This link carries a welding robot's wrist and the two motors that move it. Datum is where the roll and bend axes cross. The neck's face lies 225 mm behind: a 90 mm pilot, M5 threads on a 134 mm circle at 16.5 degrees to each side of top and bottom, and a 4 mm dowel at the top of that circle.

On the bend axis goes a reducer with a 62 mm body and a 76 mm flange, seated 17 mm toward the cover side, with eight M3 screws on a 69 mm circle. The motors are 60 mm square, 90 and 80 mm long. They lie parallel to the bend axis, 110.8 and 176.3 mm behind it, and their plates rest 29 mm toward the cover side. The wrist's hub turns on the far side, up to 62 mm from the axis; at 0 degrees a 5 mm setter's pin passes through it into this link, 55 mm behind the axis. The wrist's gear case turns there too: at 0 degrees its underside lies 66 mm below the axis, and its front corner 91 mm from it. The wrist's 110 mm ring, 82 mm ahead of the axis and 45 to 93 mm below it, swings from −70 to +170 degrees. Bend torque peaks at 44 Nm; the neck joint bears 50 Nm at rest. Volume is 400 a year.

Two motors side by side call for a box, and the wrist's swing for a slim tip, so a casting suits it better than a welded or milled body. I choose sand-cast A356 with walls of about 5 mm in front and on the far side, and 6 to 10 mm above and below the motors.

The joint face at 29 mm carries the motor plates and the belt cover, so one milling pass sets them all. The far wall's outside is 99 mm from it, which leaves 4 mm between the longer motor and the 5 mm wall. A 100 x 56 mm window there lets a hand reach the plugs.

The box stops 73 mm from the bend axis to clear the hub and the gear case, whose front corner stays below the box at one end of the swing and above it at the other. A cast relief under the tip and a milled way on top let the ring reach both ends of its swing.

At the neck, an 8 mm flange has a short spigot and four screws. Pockets milled in the box's top and bottom make room for their heads and the driver.

The part in FreeCAD (millimetres):

```python
"""Forearm. The origin lies on the roll axis, 490 mm behind the bend axis; the wrist is toward -x, the cover toward -y, and z is up."""

import math
import FreeCAD as App
import Part
from FreeCAD import Vector

X, Y, Z = Vector(1, 0, 0), Vector(0, 1, 0), Vector(0, 0, 1)
FOREARM_LENGTH = 490
WRIST_OFFSET = 82
BEND_RANGE = [-70, 170]
DRAFT, STOCK, WALL = 1.2, 2.5, 6  # sand castings
SLOPE = math.tan(math.radians(DRAFT))
LEAD = 0.5
WIDE_SLIP = 0.17
PITCH = {3: 0.5, 4: 0.7, 5: 0.8, 6: 1, 8: 1.25, 12: 1.5, 16: 1.5, 20: 1.5}
CLEAR = {3: 3.4, 4: 4.5, 5: 5.5, 6: 6.6, 8: 9, 12: 14}
ORIGIN_PIN = 5  # the setter's pin: it passes both links of an axis only at that axis' origin
NECK_END = 265
NECK_FLANGE_R = 72
NECK_PILOT = 90
FORE_FLANGE, FORE_NOSE, FORE_ROOT_HALF, FORE_TIP_R, FORE_CLEAR_R = 273, 442, 63.5, 49.5, 73
DECK, FORE_CREASE, FORE_FAR, CROWN_HALF = -29, 50, 70, 34
BEND_MOTOR_X = -379.2
TWIST_MOTOR_X = -313.7
BEND_SEAT = -17
FORE_ROOM_HALF = 53
RING_R, RING_BAND_R, RING_TOP, RING_SEAM, RING_UNDER = 52, 55, -45, -77, -93
BEND_ORIGIN_R = 55

# the bend axis' reducer
BEND_FLANGE_D, BEND_BODY_D = 76, 62
BEND_BOLT_COUNT, BEND_BOLT_R, BEND_BOLT_THREAD = 8, 34.5, 3
BEND_BOLT_START = 22.5  # where its bolts begin
BEND_DOWEL_D = 3


def on(at, out, along=None):
    """The placement at a point that looks along out."""
    if along is None:
        along = Y if abs(out.x) > 0.999 else X
    across = out.cross(along).normalize()
    return App.Placement(at, App.Rotation(across.cross(out), across, out, "ZXY"))


def turned(v, axis, angle):
    return App.Rotation(axis, angle).multVec(v)


def around(count, radius, centre, out, start=0):
    plane = on(centre, out)
    angles = [math.radians(start + 360 * k / count) for k in range(count)]
    return [plane.multVec(Vector(radius * math.cos(a), radius * math.sin(a), 0)) for a in angles]


def corners(plane, dx, dy):
    return [plane.multVec(Vector(i * dx, j * dy, 0)) for i in (-1, 1) for j in (-1, 1)]


def in_y(points, y):
    return [Vector(x, y, z) for x, z in points]


def outline(points, plane=App.Placement()):
    """A closed wire through points; a third number is the radius of that corner."""
    count = len(points)
    ends = [Vector(p[0], p[1], 0) for p in points]
    paths = []
    for i, p in enumerate(points):
        at = ends[i]
        if len(p) == 2:
            paths.append([at])
            continue
        r = p[2]
        back = (ends[i - 1] - at).normalize()
        ahead = (ends[(i + 1) % count] - at).normalize()
        half = back.getAngle(ahead) / 2
        middle = (back + ahead).normalize()
        run = r / math.tan(half)
        paths.append([at + back * run, at + middle * (r / math.sin(half) - r), at + ahead * run])
    edges = []
    for i, path in enumerate(paths):
        if len(path) == 3:
            edges.append(Part.Arc(*path).toShape())
        edges.append(Part.LineSegment(path[-1], paths[(i + 1) % count][0]).toShape())
    wire = Part.Wire(edges)
    wire.Placement = plane
    return wire


def rounded(w, h, r):
    """The points of a rectangle with round corners."""
    return [(i * w / 2, j * h / 2, r) for i, j in ((1, 1), (-1, 1), (-1, -1), (1, -1))]


def spun(points):
    """A solid of revolution about z, from (radius, height) points."""
    return Part.Face(outline(points, on(Vector(), Y, -X))).revolve(Vector(), Z, 360)


def rod(d, at, out, length, taper=0):
    if taper:
        solid = Part.makeCone(d / 2, d / 2 - length * math.tan(math.radians(taper)), length)
    else:
        solid = Part.makeCylinder(d / 2, length)
    solid.Placement = on(at, out, -X - Y)  # the seam faces the wrist, clear of the walls
    return solid


def block(x, y, z):
    return Part.makeBox(x[1] - x[0], y[1] - y[0], z[1] - z[0], Vector(x[0], y[0], z[0]))


def drafted(size, at, out, length):
    """A rounded rectangle drawn out along the pull, with draft."""
    w, h, r = size
    inset = length * SLOPE
    near = outline(rounded(w, h, r), on(at, out))
    far = outline(rounded(w - 2 * inset, h - 2 * inset, r - inset), on(at + out * length, out))
    return Part.makeLoft([near, far], True, True)


def ridge(at, out, parting=0):
    """All that lies beyond a face square to the parting, which leans away from it on both sides."""
    side = out.cross(Y)
    points = [(0, 0), (200, 200 * SLOPE), (200, -200), (-200, -200), (-200, 200 * SLOPE)]
    plane = on(Vector(at.x, parting, at.z) - side * 200, side, Y)
    return Part.Face(outline(points, plane)).extrude(side * 400)


def hole(d, depth, drill, drill_depth, out, at, over=0.5):
    """Drilled, tapped or reamed from the face at each point; out is the side that the tool comes from."""
    points = [(0, over), (d / 2, over), (d / 2, -depth)]
    if drill < d:
        points += [(drill / 2, -depth), (drill / 2, -drill_depth)]
    points.append((0, -drill_depth - drill / 2 / math.tan(math.radians(59))))
    tool = spun(points)
    return [tool.transformed(on(p, out).toMatrix()) for p in at]


def tapped(d, depth, out, at):
    return hole(d, depth, round(d - PITCH[d], 1), depth + 2 * PITCH[d], out, at)


def drilled(d, depth, out, at):
    return hole(d, depth, d, depth, out, at)


def reamed(d, depth, out, at):
    return hole(d, depth, d - 0.2, depth + 1, out, at)


def round_seat(d, out, at, over, fit=0, island=0):
    """A round seat with its floor at each point. A fit is a bore with a lead-in, that high over its floor."""
    r = d / 2
    lead = [(r, fit - LEAD), (r + LEAD, fit), (r + LEAD, over)] if fit else [(r, over)]
    tool = spun([(island / 2, 0), (r, 0), *lead, (island / 2, over)])
    return [tool.transformed(on(p, out).toMatrix()) for p in at]


def flat(size, out, at, over, along=None):
    """A milled face, pocket or window with its floor at each point; size is (along, across, corner radius)."""
    return [Part.Face(outline(rounded(*size), on(p, out, along))).extrude(out * over) for p in at]


def dowel_length(d):
    return max(2 * d, 8)


def dowel_hole(d, out, at):
    """For one half of a dowel."""
    return reamed(d, dowel_length(d) / 2 + 0.5, out, at)


FLANGE_ANGLES, FLANGE_CIRCLE_R = (-16.5, 16.5, 163.5, 196.5), 67  # from the top
FLANGE_BOLTS = [turned(Vector(-FORE_FLANGE, 0, FLANGE_CIRCLE_R), X, a) for a in FLANGE_ANGLES]
FLANGE_DOWEL = [Vector(-NECK_END, 0, FLANGE_CIRCLE_R)]
BEND_CENTRE = Vector(-FOREARM_LENGTH, 0, 0)
FORE_SCREWS = [(-FOREARM_LENGTH - 43.5, 0), (-445, -44), (-445, 44), (-284, -55), (-284, 55)]
BEND_BOLTS = around(BEND_BOLT_COUNT, BEND_BOLT_R, BEND_CENTRE + Y * BEND_SEAT, Y, BEND_BOLT_START)
BEND_DOWEL = around(1, BEND_BOLT_R, BEND_CENTRE + Y * BEND_SEAT, Y, BEND_BOLT_START + 180 / BEND_BOLT_COUNT)  # between the first two bolts
WRIST_MOTORS = [on(Vector(x, DECK, 0), -Y, -Z) for x in (BEND_MOTOR_X, TWIST_MOTOR_X)]
PLATE_BOLTS = [corners(m, 37.5, 9) for m in WRIST_MOTORS]
CROWN, CROWN_LID, CROWN_WINDOW = on(Vector(-342.5, FORE_FAR, 0), Y), (124, 68), (100, 56)  # the lid over the wrist motors' sockets
CROWN_BOLTS = corners(CROWN, 56.5, 27)
ROOT_TAPER = 30  # of the core's corners toward the flange
CAST_GAP, MILLED_GAP = 3, 2.5  # from the wrist's cast ring to a cast and to a milled face, at the ends of its travel


def fore_outline(y, root, tip, start):
    """Seen from the side: it narrows from its root to a round tip about the bend axis."""
    run = FOREARM_LENGTH - start
    lean = math.acos(tip / math.hypot(run, root)) + math.atan2(root, run)
    touch = (-FOREARM_LENGTH + tip * math.cos(lean), tip * math.sin(lean))
    points = in_y([touch, (-start, root), (-start, -root), (touch[0], -touch[1])], y)
    arc = Part.Arc(points[-1], Vector(-FOREARM_LENGTH - tip, y, 0), points[0]).toShape()
    return Part.Wire(Part.makePolygon(points).Edges + [arc])


def motor_box(inset, near, start):
    """The box round both wrist motors; it is hollowed in front, where the wrist swings."""
    root, crown = FORE_ROOT_HALF - inset, CROWN_HALF - inset / 3
    ends = []
    for x in (start, FOREARM_LENGTH):
        half = root - (FORE_ROOT_HALF - FORE_TIP_R + 1.4 * inset) * (x - start) / (FOREARM_LENGTH - start)
        side = [(near, half + 0.3), (FORE_CREASE - inset / 2, half - 1.5, 16 - inset), (FORE_FAR - inset, crown - (root - half) / 2, 16 - inset)]
        ends.append(outline(side + [(y, -z, *r) for y, z, *r in side[::-1]], on(Vector(-x, 0, 0), X, Y)))
    box = Part.makeLoft(ends, True, True)
    nose = [(-FORE_NOSE + 2.6 * inset, near - 1), (-FORE_NOSE + 2.6 * inset + 1.5, FORE_CREASE - 6, 24), (-FORE_NOSE + 2 * inset + 22, FORE_FAR + 1), (-600, FORE_FAR + 1), (-600, near - 1)]
    box = box.cut(Part.Face(outline(nose, on(Vector(0, 0, -80), Z))).extrude(Z * 160))
    return box.cut(rod(2 * (FORE_CLEAR_R + inset), BEND_CENTRE + Y * (near - 1), Y, FORE_FAR + 2 - near, -DRAFT))


def ring_relief():
    """Under the forearm's tip, where the wrist's ring comes in at the end of its travel."""
    sections = []
    for y in (-34, -26, -18, -9, 0, 80):
        top = RING_TOP + CAST_GAP + SLOPE * y
        near, far = (math.sqrt(r**2 - min(y, 0) ** 2) - WRIST_OFFSET + SLOPE * max(y, 0) for r in (RING_R, RING_BAND_R + CAST_GAP))
        points = [(near, top, 2), (far, RING_SEAM), (far, RING_UNDER - 5), (-70, RING_UNDER - 5), (-70, top)]
        sections.append(outline(points, on(Vector(0, y, 0), -Y)))
    place = App.Placement(BEND_CENTRE, App.Rotation(Y, BEND_RANGE[0] - 0.5))
    return Part.makeLoft(sections, True, True).transformed(place.toMatrix())


def ring_way(out, floor, over):
    """On top of the forearm's tip, where the ring comes in at the other end of its travel."""
    length, width = 56, 24
    middle = Vector(RING_R - WRIST_OFFSET + 2 - length / 2, floor, RING_TOP + MILLED_GAP + SLOPE * floor - width / 2)
    return flat((length, width, 10), out, [BEND_CENTRE + turned(middle, Y, BEND_RANGE[1])], over, turned(X, Y, BEND_RANGE[1]))


def forearm_body():
    parting = DECK - STOCK
    box = motor_box(0, parting, FORE_FLANGE - 2)
    tip = Part.makeLoft([
        fore_outline(parting, FORE_ROOT_HALF, FORE_TIP_R, FORE_FLANGE - 2),
        fore_outline(STOCK, FORE_ROOT_HALF - 2, FORE_TIP_R - 1, FORE_FLANGE - 2),
    ], True, True)
    back, length = Vector(-FORE_FLANGE - 4, 0, 0), FORE_FLANGE - NECK_END + 12
    shoulders = [(parting, NECK_FLANGE_R + 4.5), (10, NECK_FLANGE_R + 2), (10, -NECK_FLANGE_R - 2), (parting, -NECK_FLANGE_R - 4.5)]
    flange = rod(2 * (NECK_FLANGE_R + 3), back, X, length)
    flange = flange.fuse(Part.Face(outline(shoulders, on(back, X, Y))).extrude(X * length)).removeSplitter()
    flange = flange.cut(ridge(-X * (FORE_FLANGE + 2), -X, parting))
    pad = drafted((CROWN_LID[0] + 3, CROWN_LID[1] + 3, 7), CROWN.Base - Y * 12, Y, 12 + STOCK)
    body = box
    for piece in (tip, flange, pad):
        body = body.fuse(piece).removeSplitter()
    for tool in (ridge(-X * (NECK_END - 7), X, parting), ring_relief()):
        body = body.cut(tool)
    return body.removeSplitter()


def forearm_room():
    room = motor_box(5, DECK + 8, FORE_FLANGE + 2)
    room = room.common(block((-FOREARM_LENGTH, 0), (DECK, FORE_FAR), (-FORE_ROOM_HALF, FORE_ROOM_HALF)))  # a full wall under the screws' pockets
    room = room.common(rod(2 * (NECK_FLANGE_R - WALL - 1), -X * FORE_FLANGE, -X, FOREARM_LENGTH - FORE_FLANGE, -ROOT_TAPER))  # and under the flange's milled rim
    room = room.cut([rod(14, p, Y, 16) for p in in_y(FORE_SCREWS, DECK)] + [rod(14, p, -Y, 13) for p in CROWN_BOLTS])
    middle = Vector((BEND_MOTOR_X + TWIST_MOTOR_X) / 2, DECK - STOCK, 0)
    window = (132, 64, 5)
    bore = BEND_CENTRE + Y * (DECK - STOCK)
    for piece in (
        drafted(window, middle, -Y, 25),
        drafted(window, middle, Y, 12),
        rod(BEND_BODY_D - 2 * STOCK, bore, Y, 50, DRAFT),
        rod(BEND_BODY_D - 2 * STOCK, bore, -Y, 15, DRAFT),
    ):
        room = room.fuse(piece)
    return room.removeSplitter()


FOREARM_CUTS = [
    # cover face
    *flat((300, 190, 10), -Y, [Vector(-FORE_FLANGE - 152.5, DECK, 0)], 4),
    # reducer seat
    *round_seat(BEND_FLANGE_D + 1, -Y, [BEND_CENTRE + Y * BEND_SEAT], DECK * -1 + BEND_SEAT + 1),
    # reducer pilot
    *round_seat(BEND_BODY_D, -Y, [BEND_CENTRE + Y * (STOCK + 1)], STOCK + 2 - BEND_SEAT, STOCK + 1 - BEND_SEAT),
    # ring's way
    *ring_way(-Y, STOCK + 1, STOCK + 2 - DECK),
    # hub face
    *round_seat(2 * FORE_CLEAR_R, Y, [BEND_CENTRE - Y * 1.5], 5.5),
    # lid seat
    *flat((CROWN_LID[0] + 8, CROWN_LID[1] + 16, 7.5), Y, [CROWN.Base], 4),
    # plug window
    *flat((*CROWN_WINDOW, 9.5), Y, [CROWN.Base - Y * 11], 12),
    # spigot end
    *round_seat(180, X, [-X * (NECK_END - 3)], 6),
    # flange face and spigot
    *round_seat(190, X, [-X * NECK_END], 4, island=NECK_PILOT - WIDE_SLIP),
    # flange rim
    *round_seat(190, X, [-X * (FORE_FLANGE + 2.5)], 12, island=2 * NECK_FLANGE_R),
    # cable way
    *flat((60, 58, 20), X, [Vector(-FORE_FLANGE - 5, 10, 0)], 18),
]
# screw pockets
for up in (Z, -Z):
    FOREARM_CUTS += flat((72, 14, 3.1), up, [Vector(-FORE_FLANGE - 36, p.y, p.z) - up * 4.8 for p in FLANGE_BOLTS if p.dot(up) > 0], 16)

MARK_OUT = turned(-Y, X, 32)
FOREARM_HOLES = [
    # reducer
    *tapped(BEND_BOLT_THREAD, 10, -Y, BEND_BOLTS),
    # reducer dowel
    *dowel_hole(BEND_DOWEL_D, -Y, BEND_DOWEL),
    # motor plates
    *tapped(4, 10, -Y, PLATE_BOLTS[0] + PLATE_BOLTS[1]),
    # cover
    *tapped(4, 7.5, -Y, in_y(FORE_SCREWS, DECK)),
    # origin pin
    *reamed(ORIGIN_PIN, 10, Y, [BEND_CENTRE + Vector(BEND_ORIGIN_R, -1.5, 0)]),
    # lid
    *tapped(4, 9, Y, CROWN_BOLTS),
    # neck screws
    *drilled(CLEAR[5], 10, X, [p + X * (FORE_FLANGE - NECK_END) for p in FLANGE_BOLTS]),
    # neck dowel
    *dowel_hole(4, X, FLANGE_DOWEL),
    # index hole
    *drilled(2.5, 4, MARK_OUT, [-X * ((NECK_END + FORE_FLANGE) / 2) + MARK_OUT * NECK_FLANGE_R]),
]

forearm = forearm_body().cut(forearm_room())
forearm = forearm.cut(FOREARM_CUTS).removeSplitter()
forearm = forearm.cut(FOREARM_HOLES).removeSplitter()

result = forearm
Part.show(result)
```
